At its tail, a roughness tester's drive unit must be closed and yet let a dock plug in. Heights are from the unit's sole and widths from its centre line: the case is 23 x 27 mm with 2.5 mm bevels below and a bore 21 mm wide from 1 to 26 mm up; the frame inside has M2 threads at 22 mm, 8.3 mm to each side; and the plug's shroud, 11.8 x 5.6 mm, centred at 11.7 mm, enters 2.7 mm deep. The unit slides tail first into its bay, under a sprung catch whose front edge hangs 0.5 mm below the unit's top, until a wall stops it 2.5 mm behind the case; used alone, it can hang from an adapter by two M3 screws on the centre line at 4.5 and 19.5 mm, with at most 3.7 N at its far end, 115 mm away, and 1,200 are needed a year.

This plate closes the case, clamps it to the frame and leads the unit into its bay. It is milled from 6061 aluminium, tumbled and anodised.

The flange is 2.5 mm thick and follows the case's outline. A 0.5 mm spigot enters the bore with 0.1 mm a side, since the bore is left as extruded. The M2 screws are countersunk, because the plate's outer face is what stops against the bay.

A 0.8 mm bevel runs round that face. The catch's edge hangs only 0.5 mm below the top, so the bevel gets under it and lifts it.

The port is 13.8 x 7.6 mm, 1 mm clear of the shroud on each side, so the connector does the centring. Its 2.2 mm corners suit a 4 mm cutter.

Above and below it are the M3 threads, through the full 3 mm. The adapter's load pulls one screw with 3.7 x 115/15 = 28 N, which is little for them.

CAD program (FreeCAD, mm):

```python
"""Rear plate."""

import math

import FreeCAD as App
import Part
from FreeCAD import Vector

DOCK_PITCH = 2
DRIVE_W = 23
DRIVE_H = 27
CASE_WALL, CASE_BEVEL, END_T, END_SPIGOT, TAIL_BEVEL = 1, 2.5, 3, 0.5, 0.8
SPIGOT_PLAY = 0.1  # a side, in the case's bore as extruded
ADAPTER_D, ADAPTER = 3, [(0, 4.5), (0, 19.5)]  # M3, for a height adapter or stand
DECK = 14.5
MILL_R = 2.2
END_SCREWS = [(8.3, 22), (-8.3, 22)]
PCB_T = 0.8
PORT = (13.8, 7.6)
PORT_Z = DECK - PCB_T - DOCK_PITCH


def drive_section(inset=0):
    half, bevel = DRIVE_W / 2 - inset, CASE_BEVEL - 0.6 * inset
    low, high = inset, DRIVE_H - inset
    r = 1.3 - inset
    mid = r * (1 - math.sqrt(0.5))
    right = Part.Arc(
        Vector(half, high - r, 0), Vector(half - mid, high - mid, 0), Vector(half - r, high, 0)
    ).toShape()
    left = Part.Arc(
        Vector(-half + r, high, 0), Vector(-half + mid, high - mid, 0), Vector(-half, high - r, 0)
    ).toShape()
    top = Part.makeLine(Vector(half - r, high, 0), Vector(-half + r, high, 0))
    rest = Part.makePolygon([
        Vector(-half, high - r, 0),
        Vector(-half, low + bevel, 0),
        Vector(-half + bevel, low, 0),
        Vector(half - bevel, low, 0),
        Vector(half, low + bevel, 0),
        Vector(half, high - r, 0),
    ])
    return Part.Face(Part.Wire(rest.Edges + [right, top, left]))


def end_plate(opening, height, radius):
    """Lies with its outer face up on z = 0; y is the drive's height."""
    plate = drive_section().extrude(Vector(0, 0, END_SPIGOT - END_T))
    spigot = drive_section(CASE_WALL + SPIGOT_PLAY).extrude(Vector(0, 0, -END_T))
    plate = plate.fuse(spigot).removeSplitter()

    w, h = opening
    window = Part.makeBox(w, h, END_T, Vector(-w / 2, height - h / 2, -END_T))
    upright = [e for e in window.Edges if e.BoundBox.ZLength > END_T / 2]
    plate = plate.cut(window.makeFillet(radius, upright))

    for x, y in END_SCREWS:  # ISO 10642 M2
        sink = 2.25 - 1.1
        plate = plate.cut(Part.makeCylinder(1.1, END_T, Vector(x, y, -END_T)))
        plate = plate.cut(Part.makeCone(1.1, 2.25, sink, Vector(x, y, -sink)))
    return plate


plate = end_plate(PORT, PORT_Z, MILL_R)
outer_face = max(plate.Faces, key=lambda f: f.CenterOfMass.z)
plate = plate.makeChamfer(TAIL_BEVEL, outer_face.OuterWire.Edges)
for x, y in ADAPTER:
    plate = plate.cut(Part.makeCylinder(ADAPTER_D / 2, END_T, Vector(x, y, -END_T)))

result = plate
Part.show(result)
```
